Design the left-hand door of a two-door electrical cabinet. Datum: the cabinet's front plane, its centreline and the floor.

- Seal: foam strip on the front plane, 10 mm wide and 5 high, to be pressed down by 2. Its uprights run from 835 to 825 mm left and from 6 to 16 mm right of the centreline; its level runs from 606 to 616 and from 1,280 to 1,290 mm up.
- Hinges: two pins 843 mm left and 5 mm behind the front plane, at 720 and 1,180 mm up. Their steel leaves, 30 mm high, lie on the plane 835 mm left and end 19 mm in front. The door opens 120°.
- The other door starts 24 mm right. A 3 mm steel strip, 7 to 10 mm in front of the front plane, will be joined to your free edge, so that the other door holds yours shut.

It carries only itself, among dust and spatter. 12 a year.

The door needs a thin rim to press into the foam, and side faces for the hinge leaves and the strip. A shallow tray gives all three. I make it from 2 mm DC01, laser-cut, with four 20 mm flanges.

It is 847 mm wide, from 835 left to 12 right, and 676 high, from 610 to 1,286. Each flange edge then lands on foam. On the hinge side it runs along the strip's outer margin, because the hinge leaf fixes that face.

With the foam pressed from 5 to 3 mm, the rim stands 3 mm off the front plane and the face 23. Each hinge leaf overlaps the flange by 16 mm, enough to weld. The steel strip also lands within the free edge's flange.

The door weighs about 10 kg. Its corners are welded shut and ground, then painted.

The part in CadQuery (millimetres):

```python
"""Left cabinet door. x runs right from the centreline, y up from the floor, and z outward from the door's face, which lies 23 in front of the cabinet's front plane."""

import math
import cadquery as cq

CAB_Y = 835
CAB_SHEET = 2
CAB_DOOR_DEPTH = 20
CAB_DOOR_Z = (610, 1286)
CAB_DOORS = {"left": (-CAB_Y, 12), "right": (24, CAB_Y)}

t = CAB_SHEET
bend = 2 * t  # outside bend radius
x0, x1 = CAB_DOORS["left"]
y0, y1 = CAB_DOOR_Z

# Flat face of the door, up to the start of the bends
base = [
    (x0 + bend, y0 + bend),
    (x1 - bend, y0 + bend),
    (x1 - bend, y1 - bend),
    (x0 + bend, y1 - bend),
]
door = cq.Workplane("XY").polyline(base).close().extrude(-t)

# Bent flange on each side, 0.5 short of the flat's corners
s = math.sqrt(0.5)
for k, a in enumerate(base):
    b = base[(k + 1) % len(base)]
    length = math.dist(a, b)
    way = ((b[0] - a[0]) / length, (b[1] - a[1]) / length)
    across = cq.Plane(
        origin=(a[0], a[1], 0),
        xDir=(way[1], -way[0], 0),
        normal=(-way[0], -way[1], 0),
    )
    flange = (
        cq.Workplane(across)
        .workplane(offset=0.5 - length)
        .moveTo(bend, -CAB_DOOR_DEPTH)
        .lineTo(bend, -bend)
        .threePointArc((bend * s, bend * s - bend), (0, 0))
        .lineTo(0, -t)
        .threePointArc((t * s, t * s - bend), (t, -bend))
        .lineTo(t, -CAB_DOOR_DEPTH)
        .close()
        .extrude(length - 1)
    )
    door = door.union(flange)

result = door
```
